- Removable pivot between a small linear drive and the crank that swings a robot thumb.
- Heights run down from the underside of the crank's upper jaw.
- Upper jaw: 4.3 mm thick, aluminium, with a through thread M2.
- Lower jaw: from 5.4 to 7.9 mm down, reamed 3.01 mm.
- Between them: the drive's bronze eye, 3.9 mm thick, bored 3.03 mm, centred 2.7 mm down. It must turn freely and must not be clamped.
- The only way in is from below, through a flute 3.6 mm wide. Nothing may stand out under the lower jaw.
- Load: 78 N across the axis, reversing.
- 1,000 a year; undone whenever the thumb comes off.

It has to be a pivot and a fastener at once, fitted from one side through a narrow flute. A separate head would not pass the lower jaw, so the 3 mm journal is itself the head, with a 1.5 mm hexagon socket in its end.

The journal is 7.8 mm long. It ends 0.1 mm inside the lower jaw's face. Its shoulder seats on the upper jaw, so tightening clamps nothing else and the eye stays free.

Above the shoulder come 4 mm of M2 stud, the first 0.9 mm relieved to 1.5 mm so that the shoulder can seat. That neck is the weak section. It takes about 46 of the 78 N, and 46 / 1.77 mm² = 26 MPa in shear. If the shoulder works loose, the neck also bends over its 0.9 mm: 46 × 0.9 / 0.33 mm³ = 125 MPa, and more with the play in the lower jaw. Reversing at a sharp corner, that could crack it in time. So the shoulder must stay tight: the thread takes a low-strength thread lock, which the hexagon key can still undo.

Stainless 303 turns and threads cleanly off the bar and runs well in the greased bronze eye. The socket is drilled first, a little deeper than the hexagon, then broached.

The model, in build123d:

```python
"""Swing crank screw."""

from build123d import *

PIVOT_D = 3
M2 = 2
LEAD_IN = 0.3
CRANK_SCREW, CRANK_RELIEF, CRANK_SOCKET = (7.8, 4), (1.5, 0.9), (1.5, 1.6, 2.4)  # journal and thread; neck; hexagon, its depth and its drill's


def bore(at, d, z0, z1):
    return Solid.make_cylinder(d / 2, abs(z1 - z0), Plane((*at, z0), z_dir=(0, 0, z1 - z0)))


def cut(*solids):
    add(list(solids), mode=Mode.SUBTRACT, clean=False)


def crank_screw_profile():
    """As (r, z), from the thread's end; its shoulder lies at z = 0."""
    (journal, stud), (neck, relief), r = CRANK_SCREW, CRANK_RELIEF, PIVOT_D / 2
    return [(M2 / 2 - LEAD_IN, stud), (M2 / 2, stud - LEAD_IN), (M2 / 2, relief), (neck / 2, relief), (neck / 2, 0), (r - 0.2, 0), (r, -0.2), (r, -journal)]


side, end, (flats, depth, drilled) = crank_screw_profile(), -CRANK_SCREW[0], CRANK_SOCKET
with BuildPart() as part:
    with BuildSketch(Plane.XZ):
        Polygon((0, end), *side[::-1], (0, side[0][1]), align=None)
    revolve(axis=Axis.Z)
    with BuildSketch(Plane.XY.offset(end)):
        RegularPolygon(flats / 2, 6, major_radius=False)
    extrude(amount=depth, mode=Mode.SUBTRACT)
    cut(bore((0, 0), flats - 0.05, end, end + drilled))

result = part.part
```
